Mounting flange for a slit valve hung under a wafer transfer chamber. It seals the pocket at 1e-7 mbar, carries the drive and is baked at 150 °C. 400 a year. Datum, mm: top face, stem axis, y rearward.

Chamber: M10 at x ±143, ±187.5, ±275, y -36 and 27; 10 mm pins at x ±222, y -36. Pocket wall at y -22.5; the gate, 508 long, reaches back to y 22 in the middle.

Stem, 44 wide, flat in front, tilts forward to y -21 within the flange: its bellows ring, 89 x 69, seats 19 below the top on M5 at x ±31, y ±25.

Frames, 59 below: M6 at x ±79, ±107, y ±30; 8 mm dowels at (±66.5, -14), (±125, 20); 54 mm cylinder caps, 4 proud, at x ±97, 1 kN up each.

The gate takes 6.6 kN rearward, 103 above the top. Room: 650 x 95.

This is a vacuum wall, so it is milled from wrought 6061 plate, which avoids the pores of a casting. At 584 x 85 mm it takes in the outer bolts and fits the 95 mm depth.

The bellows ring seats 40 mm above the frames, in a 94 x 71 mm well. Its M5 threads are blind, so they cannot leak.

The O-ring groove runs inside the bolts and swings back to y 31 in the middle, behind the gate. It is 2.7 mm deep for 3.53 mm cord: 0.83/3.53 = 24% squeeze. Its runs along x are dovetailed to hold the ring, and its bends are open so that the cutter can enter and leave.

The 49 mm stem opening is flat in front, in line with the pocket wall. A full circle would reach y -24.5 and break into the groove's root at -23.7.

Two M8 threads at x ±277.5 jack the flange off the chamber.

CAD program (CadQuery, mm):

```python
"""Flange. Here z = 0 is its underside; the brief's datum, the top face, is at z = 59."""

import cadquery as cq

BOX_D = 76
FLANGE_L, FLANGE_D, FLANGE_T, FLANGE_R, FLANGE_CHAMFER = 584, 85, 59, 4, 0.6
FLANGE_Y = (BOX_D - FLANGE_D) / 2  # flush behind with the frames, which are 76 deep
CHANNEL_X, CHANNEL_W, CHANNEL_FRONT, CHANNEL_UNDER = 237.5, 25, 3, 7.5
BOLT_ROW, BOLT_SINK = 31.5, (19, 20)  # for ISO 4762 M10 on ISO 7092 washers
BOLTS = [(s * x, FLANGE_Y + t * BOLT_ROW) for x in (143, 187.5, 275) for s in (-1, 1) for t in (-1, 1)]
JACKS, JACK_TAP = [(s * 277.5, FLANGE_Y) for s in (-1, 1)], 16  # M8 jacking threads
PINS = [(s * 222, FLANGE_Y - BOLT_ROW) for s in (-1, 1)]
PIN_D = 10
PIN_SUNK = 14
WELL_L, WELL_W, WELL_R, WELL_DEPTH, STEM_BORE = 94, 71, 12, 40, 49  # takes the bellows
BONNET_GROOVE_W = 5.6
BONNET_MOUTH = 3.1
BONNET_GROOVE_DEPTH = 2.7
BONNET_HALF = [(268.5, -26.5, 12), (268.5, 17, 12), (140, 17, 60), (60, 31, 60)]  # x, y, corner radius; 2 or more of land on the chamber
GATE_FRONT = 21
BEAD_H = 2.5
WALL_GAP = 1.5  # from the bead to the chamber wall during the lift
SEAT_Y = 2.5
WALL_Y = SEAT_Y - GATE_FRONT - BEAD_H - WALL_GAP
RING_TAP = 10
RING_SCREWS = [(s * 31, t * 25) for s in (-1, 1) for t in (-1, 1)]
CYL_X = 97
TIES = [(x, s * 30) for x in (-18, 10) for s in (-1, 1)]
TIE_TAP = 17
DOWELS = [(-30.5, -14), (28, 20)]
DOWEL_D = 8
DOWEL_SUNK = 12
CAP_SEAT_D = 54.5
CAP_COLLAR = 4
G18, G14 = 9.728, 13.157  # ISO 228 G1/8 and G1/4
UNC4 = 2.845
PITCH = {UNC4: 0.635, 3: 0.5, 4: 0.7, 5: 0.8, 6: 1, 8: 1.25, G18: 0.907, 10: 1.5, 12: 1.75, G14: 1.337}
CORE = {UNC4: 2.25, 3: 2.5, 4: 3.3, 5: 4.2, 6: 5, 8: 6.8, G18: 8.8, 10: 8.5, 12: 10.2, G14: 11.8}
CLEAR = {3: 3.4, 5: 5.5, 6: 6.6, 8: 9, 10: 11}


def drill(body, points, d, depth, z=0):
    """Holes upwards from z, or downwards with a negative depth."""
    return body.cut(cq.Workplane(origin=(0, 0, z)).pushPoints(points).circle(d / 2).extrude(depth))


def core_depth(d, depth):
    return depth + 3 * PITCH[d]


def tap(body, points, d, depth, z=0):
    body = drill(body, points, d, depth, z)
    return drill(body, points, CORE[d], core_depth(d, depth), z)


def rounded_outline(points, z):
    """A polygon from x, y and the radius of each corner."""
    outline = cq.Wire.makePolygon([cq.Vector(x, y, z) for x, y, _ in points], close=True)
    for x, y, r in points:
        corner = cq.Vector(x, y, z)
        nearest = min(outline.Vertices(), key=lambda v: (v.Center() - corner).Length)
        outline = outline.fillet2D(r, [nearest])
    return outline


def both_sides(half):
    return half + [(-x, *rest) for x, *rest in reversed(half)]


def bonnet_path():
    return cq.Workplane(obj=rounded_outline(both_sides(BONNET_HALF), FLANGE_T))


def bonnet_bends():
    """The groove is open at its bends, where the dovetail cutter goes in and out."""
    bends = cq.Wire.combine(bonnet_path().edges("not |X").vals())
    return [bend.offset2D(BONNET_GROOVE_W / 2)[0] for bend in bends]


def dovetail():
    return both_sides([(BONNET_GROOVE_W / 2, FLANGE_T - BONNET_GROOVE_DEPTH), (BONNET_MOUTH / 2, FLANGE_T), (BONNET_MOUTH / 2, FLANGE_T + 1)])


def channel(depth):
    mouth = CHANNEL_W / 2 + FLANGE_CHAMFER
    return both_sides([(mouth + 1, -1), (CHANNEL_W / 2, FLANGE_CHAMFER), (CHANNEL_W / 2, depth)])


def stem_opening():
    """Flat in front, in line with the chamber wall, so that the bonnet groove keeps its inner land."""
    behind_wall = cq.Workplane(origin=(0, WALL_Y, 0)).box(FLANGE_D, FLANGE_D, FLANGE_T, centered=(True, False, False))
    return (
        cq.Workplane()
        .circle(STEM_BORE / 2)
        .extrude(FLANGE_T)
        .intersect(behind_wall)
        .edges("|Z and <Y")
        .fillet(10)
    )


flange = (
    cq.Workplane(origin=(0, FLANGE_Y, 0))
    .box(FLANGE_L, FLANGE_D, FLANGE_T, centered=(True, True, False))
    .edges("|Z")
    .fillet(FLANGE_R)
    .faces("|Z")
    .edges()
    .chamfer(FLANGE_CHAMFER)
)

for s in (-1, 1):
    under = cq.Workplane("XZ", origin=(s * CHANNEL_X, 0, 0)).polyline(channel(CHANNEL_UNDER)).close()
    flange = flange.cut(under.extrude(FLANGE_D, both=True))
    front = cq.Workplane(origin=(s * CHANNEL_X, FLANGE_Y - FLANGE_D / 2, 0)).polyline(channel(CHANNEL_FRONT)).close()
    flange = flange.cut(front.extrude(FLANGE_T))

well = cq.Workplane().rect(WELL_L, WELL_W).extrude(WELL_DEPTH).edges("|Z").fillet(WELL_R)
flange = flange.cut(well).cut(stem_opening())

for bend in bonnet_bends():
    groove = cq.Solid.extrudeLinear(bend, [], cq.Vector(0, 0, -BONNET_GROOVE_DEPTH))
    flange = flange.cut(cq.Workplane(obj=groove))
for run in bonnet_path().edges("|X").vals():
    middle = run.Center()
    groove = cq.Workplane("YZ", origin=(middle.x, middle.y, 0)).polyline(dovetail()).close()
    flange = flange.cut(groove.extrude(run.Length() / 2, both=True))

flange = drill(flange, BOLTS, CLEAR[10], FLANGE_T)
flange = drill(flange, BOLTS, *BOLT_SINK)
flange = drill(flange, JACKS, 8, FLANGE_T)
flange = drill(flange, JACKS, CLEAR[8], FLANGE_T - JACK_TAP)
flange = drill(flange, PINS, PIN_D, -PIN_SUNK, z=FLANGE_T)
flange = tap(flange, RING_SCREWS, 5, RING_TAP, z=WELL_DEPTH)
for s in (-1, 1):
    flange = drill(flange, [(s * CYL_X, 0)], CAP_SEAT_D, CAP_COLLAR)
    flange = drill(flange, [(s * (CYL_X + x), y) for x, y in DOWELS], DOWEL_D, DOWEL_SUNK + 1)
    flange = tap(flange, [(s * (CYL_X + x), y) for x, y in TIES], 6, TIE_TAP)

result = flange
```
